Three speed controllers of 30 A, each 32 x 7 x 17 mm with its long edges rounded to 1.5 mm, need a mount that takes their heat down into a 6 mm aluminium plate; a vehicle has two such groups, which makes 20 a year. The plate's top lies at the axis of a tube that may be as small as 99.5 mm inside, and the group is centred 29.5 mm to one side of the axis. Two M3 x 12 screws come up through the plate on that line, 20 mm apart along the tube. Cables enter at both ends of the 32 mm length, and a controller must come out for a change. The air inside is dry.

Standing on edge, three controllers share one small block. It is milled from 6061, 32 x 32.8 x 18 mm, and left bare, as the air is dry.

Three slots 7.2 mm wide at a pitch of 10 hold them, with 0.1 mm of heat-conducting tape on each side. Tape peels off for a change. Four fins of 2.8 mm stand 11 mm high. A controller's rounded lower edges leave 9.5 mm of that in contact, so each touches 2 x 32 x 9.5 = 608 mm² of metal and keeps both ends free.

The base is 7 mm thick. The screws reach 6 mm into it and end 1 mm below the middle controller.

The tube sets the limit. The outer fin's top corner lies 45.9 mm to the side and 18 mm up, 49.3 from the axis, and the smallest tube has a radius of 49.75. The outer controller stands higher, but its rounded top edge reaches only 48.7.

CAD program (CadQuery, mm):

```python
"""Heat sink. Three speed controllers stand in its slots, on heat-conducting tape."""

import cadquery as cq

ESC_SIZE = (32, 7, 17)
ESC_PITCH = 10
ESC_TAPE = 0.1
SINK_BASE = 7
SINK_FIN = 11
SINK_SCREW_PITCH = 20
SINK_SLOT = ESC_SIZE[1] + 2 * ESC_TAPE
SINK_SIZE = (ESC_SIZE[0], 4 * ESC_PITCH - SINK_SLOT, SINK_BASE + SINK_FIN)

result = (
    cq.Workplane("XY")
    .box(*SINK_SIZE, centered=(True, True, False))
    .faces(">Z")
    .workplane()
    .rarray(1, ESC_PITCH, 1, 3)
    .rect(SINK_SIZE[0], SINK_SLOT)
    .cutBlind(-SINK_FIN)
    .faces("<Z")
    .workplane()
    .rarray(SINK_SCREW_PITCH, 1, 2, 1)
    .hole(3)  # tapped M3
)
```
